This lid closes a 1200 V module and anchors its three power terminals. Heights are from the heat sink, x and y from the centre.

It rests on a ledge at z = 21 in an opening from x = -51.5 to 42.5 and y = ±29, whose corners are cut off beyond |x| = 38.6 and |y| = 16.1. Copper uprights, 1.5 mm thick, come up at x = -28, 0 and 28, y = -8.5. They are 18.5 mm wide to z = 26.8, then 14 mm, and get folded over ISO 4032 M6 nuts at y = 0, with the fold's underside at z = 29. Screws reach down to z = 20.5, at up to 5 N·m.

Busbars pull with 100 N, and fitters lean with 250 N. The folded lugs need 20 mm of surface path between them. Gel stands at z = 18 over a bar whose top is at 16.85. Above the gel, live control tabs begin at x = 42.3, y = ±8 and ±14, too near the last upright. V-0 plastic.

Flat plastic between the lugs would give 14 mm of surface path, so I raise three blocks, 22 x 29 mm, with 5.2 mm deep grooves between them. The path becomes nearly 24 mm. The lid is moulded in PBT-GF30 V0, and the blocks are cored from below to keep walls near 2 mm.

Each block has a sleeve, 6 mm deep with a flared mouth, that finds its upright as the lid comes down and holds 0.2 mm of epoxy on each face. The roof above catches the upright's shoulders, so most of a pull goes into the plastic. The slot's edge is rounded for the fold.

The nut's pocket is 10.35 mm across flats and 0.35 mm deeper than the nut, so the nut can rise against the lug. Below it, a blind well reaches z = 20, and its boss ends at 19, clear of the bar.

Ribs under the grooves carry loads to the side walls. A barrier 32 mm long reaches z = 16.8, into the gel, between the last upright and the tabs.

CAD program (CadQuery, mm):

```python
"""Lid."""

import math

import cadquery as cq

HOLE_X = 93
HOLE_Y = 48
FRAME_L, FRAME_W, DRAFT = 105.8, 60.8, 1
WALL = 2
THIN_WALL = 1.5
DECK_TOP = 23
RECESS_R, CORNER_R, EDGE_R = 6.5, 1.5, 0.5
SEAT_INSET, SEAT_END, PLAY = 1.4, 42.5, 0.2  # the lid's seat
PITCH, BLOCK_L, BLOCK_W, BLOCK_R, BLOCK_TOP, GROOVE_Z = 28, 22, 29, 0.8, 29, 23.8
PLINTH_L, LID_Z, ROOF_Z = 2 * PITCH + BLOCK_L, DECK_TOP - WALL, BLOCK_TOP - WALL
BLOCKS = [(x, 0) for x in (-PITCH, 0, PITCH)]
NUT_AF = 10
NUT_H = 5.2
NUT_PLAY = 0.35
POCKET_AF, POCKET_Z = NUT_AF + NUT_PLAY, BLOCK_TOP - NUT_H - NUT_PLAY
SCREW_WELL_D, SCREW_WELL_Z, SCREW_WELL_FLOOR = 7, 20, 1  # for a screw that enters 10
RIB_W, RIB_L, RIB_H, RIB_PITCH, ROOT_R = 1.2, 54, 2.5, 4.6, 0.4
BARRIER_X, BARRIER_L, BARRIER_H = 40, 32, 4.2
GLUE_GAP, SLOT_PLAY, FUNNEL = 0.2, 0.5, 0.7  # a sleeve's room on the faces and at the edges of its upright, and its lead-in
BAR_T = 1.5
LUG_W = 14
UPRIGHT_Y = -8.5
SHOULDER_W = 18.5
FOLD_R = BAR_T  # the lug is folded after plating, which a tighter radius would craze

UPRIGHTS = [(x, UPRIGHT_Y) for x, _ in BLOCKS]


def level(z):
    return cq.Workplane("XY", origin=(0, 0, z))


def rounded(length, width):
    return cq.Sketch().rect(length, width).vertices().fillet(BLOCK_R).reset()


def hexagon(af):
    """The closed outline of a hexagon, af across its flats, with a corner on +x."""
    r, h = af / math.sqrt(3), af / 2
    return [(r, 0), (r / 2, h), (-r / 2, h), (-r, 0), (-r / 2, -h), (r / 2, -h), (r, 0)]


def frame_plan(inset):
    """The outline with its four corner recesses, set in by inset."""
    size = 2 * (3 * RECESS_R + inset)
    return (
        cq.Sketch()
        .rect(FRAME_L - 2 * inset, FRAME_W - 2 * inset)
        .rarray(HOLE_X + 4 * RECESS_R, HOLE_Y + 4 * RECESS_R, 2, 2)
        .rect(size, size, mode="s")
        .reset()
        .vertices("not (<X or >X or <Y or >Y)")
        .fillet(RECESS_R + inset)
        .reset()
        .vertices("<X or >X or <Y or >Y")
        .fillet(CORNER_R)
        .reset()
    )


def deck(play):
    """The lid's plate, or without play its seat in the frame."""
    beyond = cq.Workplane("XY", origin=(SEAT_END - play, 0, 0)).box(
        FRAME_L, FRAME_W, BLOCK_TOP, centered=(False, True, False)
    )
    return level(LID_Z).placeSketch(frame_plan(SEAT_INSET + play)).extrude(WALL).cut(beyond)


def lid_hollows():
    # each block is cored from below, round the nut's boss, the sleeve and their ribs
    core = (
        rounded(BLOCK_L - 2 * WALL, BLOCK_W - 2 * THIN_WALL)
        .polygon(hexagon(POCKET_AF + 2 * WALL), mode="s")
        .rect(BLOCK_L, RIB_W, mode="s")
        .push([(-SHOULDER_W / 6, 0), (SHOULDER_W / 6, 0)])
        .rect(RIB_W, BLOCK_W, mode="s")
        .reset()
        .push([(0, UPRIGHT_Y)])
        .rect(BLOCK_L, BAR_T + 2 * (GLUE_GAP + THIN_WALL), mode="s")
        .reset()
    )
    hollows = (
        level(LID_Z)
        .pushPoints(BLOCKS)
        .placeSketch(core)
        .extrude(ROOF_Z - LID_Z, taper=DRAFT)
        .edges(">Z")
        .fillet(ROOT_R)
    )
    # sleeves, in which the uprights are bonded up to their shoulders
    sleeve_h = ROOF_Z - LID_Z - FUNNEL
    neck = 2 * sleeve_h * math.tan(math.radians(DRAFT))
    mouth = neck + 2 * FUNNEL * math.tan(math.radians(40))
    sleeve_l, sleeve_w = SHOULDER_W + 2 * SLOT_PLAY, BAR_T + 2 * GLUE_GAP
    sleeves = (
        level(LID_Z + FUNNEL)
        .pushPoints(UPRIGHTS)
        .rect(sleeve_l + neck, sleeve_w + neck)
        .extrude(sleeve_h, taper=DRAFT)
    )
    funnels = (
        level(LID_Z)
        .pushPoints(UPRIGHTS)
        .rect(sleeve_l + mouth, sleeve_w + mouth)
        .extrude(FUNNEL, taper=40)
    )
    return hollows.union(sleeves).union(funnels)


lid = (
    level(DECK_TOP)
    .pushPoints(BLOCKS)
    .placeSketch(rounded(BLOCK_L, BLOCK_W))
    .extrude(BLOCK_TOP - DECK_TOP, taper=DRAFT)
    .edges(">Z")
    .fillet(EDGE_R)
)
plinth = (
    level(DECK_TOP)
    .placeSketch(rounded(PLINTH_L, BLOCK_W))
    .extrude(GROOVE_Z - DECK_TOP, taper=DRAFT)
)
lid = lid.union(plinth).union(deck(PLAY)).cut(lid_hollows())

# ribs under the grooves carry a busbar's pull to the side walls
ribs = (
    level(LID_Z)
    .pushPoints([(x + dx, 0) for x in (-PITCH / 2, PITCH / 2) for dx in (-RIB_PITCH / 2, RIB_PITCH / 2)])
    .rect(RIB_W, RIB_L)
    .extrude(-RIB_H, taper=DRAFT)
)
# a creepage barrier dips into the gel between the plus terminal and the control tabs
barrier = (
    level(LID_Z)
    .pushPoints([(BARRIER_X, 0)])
    .rect(RIB_W, BARRIER_L)
    .extrude(-BARRIER_H, taper=DRAFT)
)
lid = lid.union(ribs).union(barrier)

# nut pockets over blind wells for the screws' tips
bosses = (
    level(LID_Z)
    .pushPoints(BLOCKS)
    .circle(SCREW_WELL_D / 2 + THIN_WALL)
    .extrude(-(LID_Z - SCREW_WELL_Z + SCREW_WELL_FLOOR), taper=DRAFT)
)
pockets = (
    level(BLOCK_TOP)
    .pushPoints(BLOCKS)
    .placeSketch(cq.Sketch().polygon(hexagon(POCKET_AF)))
    .extrude(-(BLOCK_TOP - POCKET_Z), taper=DRAFT)
)
wells = (
    level(POCKET_Z)
    .pushPoints(BLOCKS)
    .circle(SCREW_WELL_D / 2)
    .extrude(-(POCKET_Z - SCREW_WELL_Z), taper=DRAFT)
)
lid = (
    lid.union(bosses)
    .cut(pockets)
    .cut(wells)
    .edges()
    .filter(lambda e: e.BoundingBox().zmax < SCREW_WELL_Z + ROOT_R)
    .fillet(ROOT_R)
)

# slots for the lugs, each with a round edge to fold over
slots = (
    level(ROOF_Z)
    .pushPoints(UPRIGHTS)
    .rect(LUG_W + 2 * SLOT_PLAY, BAR_T + 2 * GLUE_GAP)
    .extrude(WALL)
)
lid = (
    lid.cut(slots)
    .edges("|X and >Z")
    .filter(lambda e: UPRIGHT_Y < e.Center().y < UPRIGHT_Y + BAR_T)
    .fillet(FOLD_R - GLUE_GAP)
)

result = lid
```
